Fingers must be kept out of a two-pulley belt drive, which the user opens to change speed. This part is the lid.

Datum: the small end's shaft, on the rear face of a fixed back wall 3 mm thick; x toward the motor shaft, z outward.
- Second shaft at x 236. It shifts up to 11 mm as the belt is tightened.
- Pulleys end at z 56. The largest steps are 84 mm across: at z 43 to 56 on the first shaft, at z 17 to 30 on the second.
- The wall has upright tabs along both long sides, leaning in by 3°. At z 6 their outsides run on the tangents to circles of 50 mm radius about the first shaft and 63 mm about the second.
- Hinge leaf at the small end: two 3 mm rivets at z 19, 16 mm apart.
- One M4 screw into the upper tab at x 147, z 16.
- Oil and knocks; 1,200 a year.

A deep, light shell at 1,200 a year suits vacuum forming: one plug is enough, where an injection mould would be far too much tool. ABS stands oil and knocks well enough for a guard. The wall is 1.8 mm.

Forming asks for draft and large radii. All sides lean by 3°, the same as the tabs, so the lid closes flat on them. The inner edge of the top has a 6 mm radius.

The shell reaches from z 5 to 66. Inside, it clears the pulleys' ends by 8 mm. Round the first shaft's large step it has narrowed to 47 mm, which leaves 5 mm.

The small end would be round, but a hinge leaf needs a flat, so it has one about 20 mm wide with two 3.1 mm rivet holes. A 4.5 mm hole takes the closing screw. The rim is trimmed and the holes drilled after forming.

The part in CadQuery (millimetres):

```python
"""Belt cover."""

import cadquery as cq
from math import asin, cos, degrees, hypot, radians, sin, tan

DRIVE_X = -100
MODULE = 2
TEETH = 27
WORM_D = 22
WORM_Z = 86
LEAD_ANGLE = degrees(asin(MODULE / WORM_D))
GEAR_D = MODULE * TEETH / cos(radians(LEAD_ANGLE))
WORM_X = DRIVE_X - (WORM_D + GEAR_D) / 2
HINGE_X = 6
HINGE_Z = 83
PLATE_LEAN = 23
MOTOR_AXIS = (104.9, 62)
MOTOR_X = HINGE_X + MOTOR_AXIS[0] * cos(radians(PLATE_LEAN)) - MOTOR_AXIS[1] * sin(radians(PLATE_LEAN))
MOTOR_Z = HINGE_Z + MOTOR_AXIS[0] * sin(radians(PLATE_LEAN)) + MOTOR_AXIS[1] * cos(radians(PLATE_LEAN))
BELT_SPAN = hypot(MOTOR_X - WORM_X, MOTOR_Z - WORM_Z)
GUARD_R, GUARD_LOW, GUARD_H, GUARD_T, GUARD_DRAFT, GUARD_FLAT, TRAY_T, TAB_X = (50, 63), 5, 66, 1.8, 3, 20, 3, (16, 164)
LEAF_T = 1.5

LEAN = asin((GUARD_R[1] - GUARD_R[0]) / BELT_SPAN)  # of the long sides, seen from above
DRAFT = radians(GUARD_DRAFT)


def guard_outline(grow):
    """Round about both pulleys, with a flat for the hinge at the narrow end."""
    r0, r1 = (r + grow for r in GUARD_R)
    x0, x1 = -r0, BELT_SPAN + r1
    y0, y1 = (r0 / cos(LEAN) + x * tan(LEAN) for x in (x0, x1))
    return (
        cq.Sketch()
        .polygon([(x0, -y0), (x1, -y1), (x1, y1), (x0, y0), (x0, -y0)])
        .vertices("<X")
        .fillet(r0 - GUARD_FLAT / 2)
        .reset()
        .vertices(">X")
        .fillet(r1 - 1)
        .reset()
    )


def guard_body(wall, low):
    """The inside of the belt cover, grown by wall, from the height low."""
    grow = (2 * TRAY_T - low) * tan(DRAFT) + wall / cos(DRAFT)
    return (
        cq.Workplane("XY", origin=(0, 0, low))
        .placeSketch(guard_outline(grow))
        .extrude(GUARD_H - GUARD_T + wall - low, taper=GUARD_DRAFT)
        .faces(">Z")
        .edges()
        .fillet(6 + wall)
    )


# the screw hole in the upper side, which lies toward -y, over the nut in the back wall's tab
tab_y = GUARD_R[0] - 2 * TRAY_T + 2 * TRAY_T * cos(DRAFT) - 10 * sin(DRAFT)
tab_z = 2 * TRAY_T + 2 * TRAY_T * sin(DRAFT) + 10 * cos(DRAFT)
guard_hole = (
    cq.Workplane(cq.Plane(origin=(TAB_X[1] - 14, -tab_y, tab_z), xDir=(1, 0, 0), normal=(0, -cos(DRAFT), sin(DRAFT))))
    .workplane(offset=GUARD_T + 1)
    .circle(4.5 / 2)
    .extrude(-(TRAY_T + 2))
    .rotate((0, 0, 0), (0, 0, 1), -degrees(LEAN))
)

# the hinge's rivet holes in the cover's flat end
guard_rivets = (
    cq.Workplane(cq.Plane(origin=(-GUARD_R[0], 0, 2 * TRAY_T), xDir=(0, -1, 0), normal=(-cos(DRAFT), 0, sin(DRAFT))))
    .workplane(offset=GUARD_T + LEAF_T + 1)
    .pushPoints([(-8, 13), (8, 13)])
    .circle(3.1 / 2)
    .extrude(-7)
)

result = (
    guard_body(GUARD_T, GUARD_LOW)
    .cut(guard_body(0, 0))
    .cut(guard_hole)
    .cut(guard_rivets)
)
```
